- Body-side half of a toy robot's left arm, with the shoulder's pivot. 100,000 a year.
- Datum: shoulder axis and the robot's middle. x back, y up, z outward, in mm.
- Shoulder bearing: bore 9.6 from z 29.3 to 31.3, then 11.2 out to the torso's side at 36.
- Lever: bore 5.6, z 26.4 to 29.1. A 4.3 long spring presses it outward with 7 N; a 2.6 × 8 screw with washer holds the spring at z 22.1. The arm must turn on the lever by hand.
- Outer half: meets on a plane at z = 42 − 0.16y. Its screws, 2.2 mm, sit at (−0.5, −13) and (−15.5, −20), in 4.6 bosses that reach inward to z 42.5 and 43.6; its 7.6 spigot reaches 2.5 inward on the axis. It has a 2.15 hole, 4 deep, for a pin at (−8, −20), and is cemented on at the seam and the spigot.
- Hand: 5.2 square stem at y −20, z 45.2, entering at x −32.5; flange 8.8 across behind x −21.4.
- A child may pull the hand sideways with 70 N, 44 from the axis.

The sideways pull governs: 70 N × 44 mm = 3.1 N m through the pivot. I make the journal as large as the bearing allows, 11 mm, and one with the arm's shell. A 7.6 mm hollow avoids a thick section and takes the outer half's spigot. The section modulus is 101 mm³, so the stress is 31 MPa. That is high for ABS and needs a pull test. It also leaves out the corner where the journal meets the shell. Left sharp, this would about treble the stress, to some 90 MPa, and start a crack, so I round it by 0.5 mm. Even then the stress there can nearly double, to some 60 MPa, past the 40 or so at which ABS yields. The skin will give at that spot, but the section as a whole yields only at 149 mm³ × 40 MPa = 5.9 N m; the pull test must then show that the corner doesn't crack. A 1.4 mm web across the arm leads the load from journal to shell. The rounding reaches inward to z 36.5, and under the bore the torso's side bows out to 36.7, where a raised arm would rub. I ask the torso's designer for a 0.5 mm chamfer round the bore's mouth.

Inward, the journal steps to 9.4 mm and then to a 5.25 mm stub. The first step keeps the arm from sliding inward through the bearing. The second is the face that the spring presses the lever on, so the arm follows the lever yet slips by hand. The stub's end is bored for the screw. Left solid round that bore, the neck would be 3.7 mm thick against the shell's 1.5, and would sink where it runs in the bearing. So the hollow goes on into it, 5 mm wide, to z 30.5: that leaves a 2.2 mm wall and the screw's whole thread.

The shell is 1.5 mm thick. Wells for the two arm screws open toward the body, out of sight, and a 2 mm pin aligns the halves. A bulkhead behind the wrist traps the hand's flange.

The part in build123d (millimetres):

```python
"""Inner arm left."""

import functools
import math
from build123d import *

UP = (0, 0, 1)
DOWN = (0, 0, -1)
LEFT = (1, 0, 0)
SEAT = 1.4
RIB = 1.1
DRAFT, SHELL_DRAFT = 0.6, 1
GAP = 0.15  # round a piece that lies in another
LEAD_IN = 0.3
BIG_PILOT = 2.1
SMALL_CLEAR = 2.5
SMALL_BOSS = 4.6
SMALL_WELL = 4.8
GROOVE_DEEP = 0.25
ARM_X = 42
ARM_SPLAY = 0.16
ARM_WALL = 1.5
FOREARM_Z = -20
WRIST_Y = -32.5
WRIST_D = 12.4
ARM_ROWS = [(-3, 8, 2.2, 8, 2, 2), (-5.6, 7, 4.7, 7, 3.6, 3.6), (-8.1, 4.5, 7, 4.5, 5.2, 4.4), (-10, 0, 8.3, 0, 6.5, 4.8), (-11.3, -5, 8.5, -8, 7.1, 5.1),
            (-12.3, -8.8, 7, -17, 6.9, 5.5), (-13.6, -11.3, 1.8, -24, 6.6, 5.8), (-16.4, -12.7, -7, -26.7, 6.5, 6.1), (-22, -13.2, -18, -26.6, 6.4, 6.2),
            (WRIST_Y - 1, FOREARM_Z + WRIST_D / 2, WRIST_Y - 1, FOREARM_Z - WRIST_D / 2, WRIST_D / 2, WRIST_D / 2)]
ARM_SCREWS, ARM_PIN, ARM_PIN_D = [(-0.5, -13), (-15.5, FOREARM_Z)], (-8, FOREARM_Z), 2
CLAW_STEM = 5.2
WRIST_WALL = 1.8
BULKHEAD_Y = -22.3
JOURNAL_D, JOURNAL_CORE, JOURNAL_NECK, STUB_D, STUB_END = 11, 7.6, 9.4, 5.4, 22.1
NECK_CORE, ROOT_R = 5, 0.5  # the hollow inside the neck; the rounding where the journal meets the shell
BEARING_LAND = (29.3, 31.3)
LEVER_FACES = (26.4, 29.1)
WRIST_X = ARM_X - ARM_SPLAY * FOREARM_Z
ARM_SEATS = [(x, y, round(ARM_X - ARM_SPLAY * y - 1.6, 1)) for x, y in ARM_SCREWS]


def polar(radius, angle, about=(0, 0)):
    return about[0] + radius * math.cos(math.radians(angle)), about[1] + radius * math.sin(math.radians(angle))


def slope(angle):
    return math.tan(math.radians(angle))


def post(at, way, d, length, draft=DRAFT):
    """A boss or a core pin, d across where it starts. It widens by the draft, or narrows if that is negative."""
    plane = Plane(origin=at, z_dir=way)
    return Solid.make_cone(d / 2, d / 2 + length * slope(draft), length, plane) if draft else Solid.make_cylinder(d / 2, length, plane)


def peg(at, way, d, length, draft=DRAFT, lead=LEAD_IN):
    """A post from its chamfered tip."""
    return post(at, way, d - 2 * lead, lead, 45).fuse(post(Vector(at) + Vector(way) * lead, way, d, length - lead, draft))


def rib(at, way, width, height, length, draft=DRAFT, radius=0):
    """The same with a rectangular section, its width along x."""
    grow = max(length * slope(draft), 0)
    plane = Plane(origin=Vector(at) + Vector(way) * length, x_dir=LEFT, z_dir=-Vector(way)) if grow else Plane(origin=at, x_dir=LEFT, z_dir=way)
    with BuildPart() as part:
        with BuildSketch(plane) as section:
            Rectangle(width + 2 * grow, height + 2 * grow)
            if radius:
                fillet(section.vertices(), radius + grow)
        extrude(amount=length, taper=abs(draft))
    return part.part


def block(x, y, z):
    """A box between two values on each axis."""
    return Solid.make_box(*(abs(b - a) for a, b in (x, y, z)), Plane((min(x), min(y), min(z))))


def oval(half, up, down, full_up, full_down, lean=0, other_half=None, count=32):
    """Points round a full oval: a fullness of 2 is an ellipse, 6 nearly a rectangle."""
    points = []
    for k in range(count):
        c, s = polar(1, 360 * (k + 0.5) / count - 90)
        full, high = (full_up, up) if s > 0 else (full_down, down)
        r = (abs(c) ** full + abs(s) ** full) ** (-1 / full)
        points.append(Vector((other_half if other_half and c < 0 else half) * r * c * (1 - lean * r * s), high * r * s))
    return points


def loop(points):
    return Wire([Edge.make_spline(points, periodic=True, parameters=list(range(len(points) + 1)))])


def eased(rows, count, sizes):
    """Rows at even steps on a smooth curve through the given ones; their first sizes values measure the step."""
    steps = [math.dist(a[:sizes], b[:sizes]) for a, b in zip(rows, rows[1:])]
    rates = [[(v - u) / h for u, v in zip(a, b)] for a, b, h in zip(rows, rows[1:], steps)]
    slopes = [rates[0], *([2 * p * q / (p + q) if p * q > 0 else 0 for p, q in zip(a, b)] for a, b in zip(rates, rates[1:])), rates[-1]]
    out = []
    for i in range(count):
        s, k = i * sum(steps) / (count - 1), 0
        while k < len(steps) - 1 and s > steps[k]:
            s, k = s - steps[k], k + 1
        t, h = s / steps[k], steps[k]
        out.append([(1 + 2 * t) * (1 - t) ** 2 * a + t * (1 - t) ** 2 * h * p + t * t * (3 - 2 * t) * b + t * t * (t - 1) * h * q
                    for a, b, p, q in zip(rows[k], rows[k + 1], slopes[k], slopes[k + 1])])
    return out


def arm_joint_z(y):
    """The halves meet on a plane that splays out toward the elbow."""
    return ARM_X - ARM_SPLAY * y


ARM_JOINT = Plane(origin=(0, 0, ARM_X), x_dir=LEFT, z_dir=(0, ARM_SPLAY, 1))


@functools.cache
def arm_body(inset=0):
    rows = []
    for k, (fx, fy, bx, by, outside, inside) in enumerate(ARM_ROWS):
        crown = (1, 0.8, 0.5, 0.15)[k] if k < 4 else 0  # how far the skin faces up here
        thin, drop = inset * math.sqrt(1 - crown ** 2), inset * crown
        along = Vector(bx - fx, by - fy).normalized() * thin
        rows.append((fx + along.X, fy + along.Y - drop, bx - along.X, by - along.Y - drop, outside - thin, inside - thin))
    sections = []
    for fx, fy, bx, by, outside, inside in eased(rows, 26, 4):
        middle, half = Vector(fx + bx, fy + by) / 2, Vector(bx - fx, by - fy) / 2
        spots = [(middle + half * p.Y, p.X) for p in oval(outside, 1, 1, 2.2, 2.2, other_half=inside, count=16)]
        points = [Vector(at.X, at.Y, arm_joint_z(at.Y) + out) for at, out in spots]
        sections.append(Face(loop((points[2:] + points[:2])[::-1])))
    with BuildPart() as arm:
        loft(sections)
        end = WRIST_Y + WRIST_WALL * inset / ARM_WALL * (inset > GROOVE_DEEP) - 0.3 * (inset == GROOVE_DEEP)
        with BuildSketch(Plane.XZ):  # the wrist's end, with draft both ways
            Polygon((end, WRIST_X), (end + 10 * slope(SHELL_DRAFT), WRIST_X + 10), (end - 5, WRIST_X + 10), (end - 5, WRIST_X - 10), (end + 10 * slope(SHELL_DRAFT), WRIST_X - 10), align=None)
        extrude(amount=-2 * FOREARM_Z, mode=Mode.SUBTRACT)
    return arm.part


def wrist_hole():
    """Square, for the claw's stem, through the wrist's end and the bulkhead."""
    half = (CLAW_STEM + GAP) / 2
    return block((WRIST_Y - 1, BULKHEAD_Y + 1), (FOREARM_Z - half, FOREARM_Z + half), (WRIST_X - half, WRIST_X + half))


@functools.cache
def arm_shell():
    with BuildPart() as shell:
        add(arm_body())
        add(arm_body(ARM_WALL), mode=Mode.SUBTRACT)
    return shell.part


def bulkhead(way):
    return rib((BULKHEAD_Y, FOREARM_Z, WRIST_X - 2 * way[2]), way, ARM_WALL - 0.1, WRIST_D + 2, 10)


def shoulder_web(way):
    """Across the arm at the journal: it carries a sideways pull on the claw into the shell."""
    return rib((0, 0, ARM_X - 2 * way[2]), way, 2 * JOURNAL_D, SEAT, 10)


def arm_wells():
    return [post((x, y, z - SEAT), DOWN, SMALL_WELL, 4) for x, y, z in ARM_SEATS]


def journal_coring():
    """It goes on, narrower, into the neck, and stops short of the screw's thread."""
    start, floor = BEARING_LAND[1] + GAP + SEAT, LEVER_FACES[1] + SEAT
    return post((0, 0, start), UP, JOURNAL_CORE, ARM_X + 1 - start).fuse(post((0, 0, floor), UP, NECK_CORE, start + 1 - floor))


step = BEARING_LAND[1] + GAP
with BuildPart() as inside:
    add([bulkhead(DOWN), shoulder_web(DOWN)])
    add(post((0, 0, ARM_X + 1), DOWN, JOURNAL_D - 0.4, 8))  # the journal runs on to the joint of the halves
    add(rib((ARM_SCREWS[0][0], ARM_SCREWS[0][1] / 2, ARM_X + 2), DOWN, RIB, -ARM_SCREWS[0][1] - SMALL_BOSS - 1, 9))
    split(bisect_by=ARM_JOINT, keep=Keep.BOTTOM)
    add([post(seat, DOWN, SMALL_WELL + 2 * RIB, 6) for seat in ARM_SEATS])
    add(post((*ARM_PIN, WRIST_X), DOWN, ARM_PIN_D + 1.4, 8))
    add(arm_body(ARM_WALL / 2), mode=Mode.INTERSECT)
with BuildPart() as journal:
    add(peg((0, 0, STUB_END), UP, STUB_D - 0.15, LEVER_FACES[1] - STUB_END))
    add(post((0, 0, LEVER_FACES[1]), UP, JOURNAL_NECK, step - LEVER_FACES[1]))
    add(post((0, 0, step), UP, JOURNAL_D, ARM_X - 1.5 - step))
    add(arm_body(ARM_WALL / 2), mode=Mode.SUBTRACT)
with BuildPart() as arm:
    add(arm_shell())
    split(bisect_by=ARM_JOINT, keep=Keep.BOTTOM)
    add([inside.part, journal.part])
    side = arm.faces().filter_by(GeomType.CONE).sort_by(SortBy.AREA)[-1]  # the journal's
    fillet([edge for edge in side.edges() if (edge @ 0.5).Z > ARM_X - 6], ROOT_R)  # where it meets the shell
    add(peg((*ARM_PIN, WRIST_X + 2.8), DOWN, ARM_PIN_D, 2.8, 0))
    add([*arm_wells(), journal_coring(), wrist_hole()], mode=Mode.SUBTRACT)
    add([post(seat, DOWN, SMALL_CLEAR, SEAT, 0) for seat in ARM_SEATS], mode=Mode.SUBTRACT)
    add(post((0, 0, STUB_END), UP, BIG_PILOT, step + SEAT - STUB_END, -DRAFT), mode=Mode.SUBTRACT)

result = arm.part
```
